We need a see-through side guard for a small balancing robot, 40 a year. It keeps fingers and the floor away from a 67 mm rotor turning at 7,000 rpm.

Heights are from the lower deck's underside, radii from the rotor's axis. The rotor fills 7.3 to 17.3 mm. Two round decks of 40 mm radius lie at 0 to 1.6 and 22.6 to 24.2 mm. Two 1.6 mm posts stand at 37 mm radius, 45° either side of the guard's middle. Their nuts and washers, up to 4 mm wide, fill 1.6 to 3.2 and 21.0 to 22.6 mm. A connector behind the guard reaches 38.6 mm radius. Sprung wires near the posts hang down to 21.2 mm.

The robot may roll onto this side when it topples, and a finger may push with 20 N. The guard must go on before the upper deck, and must not pull off sideways afterwards.

The guard has to be clear and tough, and 40 a year won't pay for a mould. I rout the blank from 1 mm polycarbonate, because a laser would brown and char its edges, and bend it hot.

The main arc has an inner radius of 40.2 mm, 0.2 mm outside the decks. A fall therefore presses it onto both board edges. Between them it spans 21 mm: 20 N carried by 30 mm of length gives 1.5 x 20 x 21 / 30 = 21 MPa, well below polycarbonate's yield of about 60.

It is 24 mm high, so it reaches both deck edges. The ends are cut back by 3.2 mm above and below, which lets them pass between the nuts; the lower nuts carry them.

Each end turns inward and wraps 250° round its post with a 1 mm inner radius. The hook's mouth is about 1.35 mm against a 1.6 mm post, so the guard slides on from above and can't be pulled off. The hook's outside stays at 35 mm radius, 1.5 mm from the rotor.

The model, in build123d:

```python
"""Guard. It stands about the spin axis, its middle on +x, and hooks round two posts."""

from math import asin, atan2, cos, degrees, hypot, radians, sin, sqrt
from build123d import *

BOARD_T = 1.6
POST_R, POST_ANGLES = 37, (45, 135, 225, 315)
POST_D = 1.6
NUT = {1.6: (3.2, 1.3)}  # ISO 4032: across flats, height
WASHER = {1.6: (1.7, 4, 0.3), 2: (2.1, 4.4, 0.5), 3: (3.2, 6, 0.5)}  # bore, outside, thickness
GUARD_T = 1
GUARD_R = 40.2
GUARD_H = 24
GUARD_CORNER = BOARD_T + WASHER[POST_D][2] + NUT[POST_D][1]  # its hooks stand on the posts' nuts
GUARD_ANGLE, GUARD_KNEE_R, GUARD_HOOK_R = 34.5, 2, 1
GUARD_WRAP = 250  # round the post: the hook's mouth is 1.35, so it slides on from above and can't be pulled off


def polar(r, angle):
    return r * cos(radians(angle)), r * sin(radians(angle))


def guard_end():
    """From the end of the guard's arc to its hook: the turn at the knee, and the flat after it."""
    ahead = radians(POST_ANGLES[0] - GUARD_ANGLE)
    along = POST_R * sin(ahead) - GUARD_CORNER
    inward = GUARD_R - GUARD_KNEE_R - POST_R * cos(ahead)
    span, step = hypot(along, inward), GUARD_KNEE_R - GUARD_HOOK_R
    return degrees(atan2(inward, along) + asin(step / span)), sqrt(span ** 2 - step ** 2)


knee, flat = guard_end()
mid = GUARD_T / 2
with BuildPart() as guard:
    with BuildSketch():
        with BuildLine():
            arc = CenterArc((0, 0), GUARD_R + mid, 0, GUARD_ANGLE)
            corner = Line(arc @ 1, arc @ 1 + (arc % 1) * GUARD_CORNER)
            bend = JernArc(corner @ 1, corner % 1, GUARD_KNEE_R + mid, knee)
            reach = Line(bend @ 1, bend @ 1 + (bend % 1) * flat)
            JernArc(reach @ 1, reach % 1, GUARD_HOOK_R + mid, GUARD_WRAP)
        trace(line_width=GUARD_T)
    extrude(amount=GUARD_H, dir=(0, 0, 1))
    with BuildSketch(Plane(arc @ 1, x_dir=arc % 1, z_dir=polar(1, GUARD_ANGLE))):  # the ends pass between the posts' nuts
        for edge, inner in ((0, GUARD_CORNER), (GUARD_H, GUARD_H - GUARD_CORNER)):
            with BuildLine():
                Polyline((0, edge), (GUARD_CORNER, inner), (GUARD_H, inner), (GUARD_H, edge), close=True)
            make_face()
    extrude(amount=GUARD_H, both=True, mode=Mode.SUBTRACT)
    mirror(about=Plane.XZ)

result = guard.part
```
